Two outrigger beams slide side by side, in opposite directions, in a box across the crane's frame. You are designing the box's roof. Each crane has two boxes, so 300 a year.

Datum: the middle of the box; x across it, y along the beams.
- Side plates: inner faces at x = ±164. They rise at least 48 mm above the roof. An 8 mm divider stands under the roof at x = 0.
- Frame rails, 25 mm thick, stand on the roof at y = ±490.
- A cross bar 25 mm thick and 130 mm high stands on it at y = ±805, between the side plates.
- A 25 mm locking pin drops through at (84, -700) and another at (-84, 700).
- Each beam's jack rises above roof level when stowed. Its near side is at y = ±853.

Worst load: an extended beam, 150 mm wide, pushes up with about 460 kN at the mouth. Mud and water get in.

The 460 kN at the mouth sets the layout. A 100 mm strip of 15 mm plate, spanning the 160 mm between side plate and divider, would see 460 × 160/8 = 9.2 kNm on 3,750 mm³. That is far past yield. The roof therefore only passes the push to the cross bar standing on it, and must reach under the whole of that bar.

So the plate is 1,650 mm long. Its ends at y = ±825 leave 7.5 mm outside the bar for a fillet weld, and 28 mm to the stowed jack.

It is 328 mm wide, to fit between the side plates. I use 15 mm S355, cut to outline, welded and painted.

The two pin holes are 26 mm, 1 mm over the pins. They lie diagonally opposite, so the plate can be turned end for end in the fixture.

Side plates, rails and cross bars close three trays on top of the roof, and the pins fill their own holes, so without drains mud and water would stand there and rust the welds. Each tray therefore has two 20 mm drain holes, six in all, at (±140, ±530) and (±140, 0). That far out, they drip over the beams' outer edges, clear of the pin holes in the beams and of the rods that push them out. They leave 14 mm to the side plates for the welds, and the outer four stay about 250 mm inside the cross bars, away from the push at the mouth.

The part in CadQuery (millimetres):

```python
"""Box top."""

import cadquery as cq

SIDES = (-1, 1)  # the two sides of the divider, along x
BOX_T = 15
DIVIDER_T = 8
BOX_TOP_HALF = 825
BEAM_W = 150
SLOT = BEAM_W + 10
BOX_IN = SLOT + DIVIDER_T / 2
SLOT_X = (SLOT + DIVIDER_T) / 2
BEAM_PIN = (25, 50, 32)
BEAM_PIN_Y = 700
DRAIN_D = 20
DRAIN_X = 140  # over the beams' outer edges
DRAIN_YS = (-530, 0, 530)  # one pair in each tray on the roof

half = BOX_TOP_HALF
t = BOX_T
bores = [(s * SLOT_X, -s * BEAM_PIN_Y) for s in SIDES]
drains = [(s * DRAIN_X, y) for s in SIDES for y in DRAIN_YS]

result = (
    cq.Workplane("XY")
    .box(2 * BOX_IN, 2 * half, t)
    .pushPoints(bores)
    .circle((BEAM_PIN[0] + 1) / 2)
    .cutThruAll()
    .pushPoints(drains)
    .circle(DRAIN_D / 2)
    .cutThruAll()
)
```
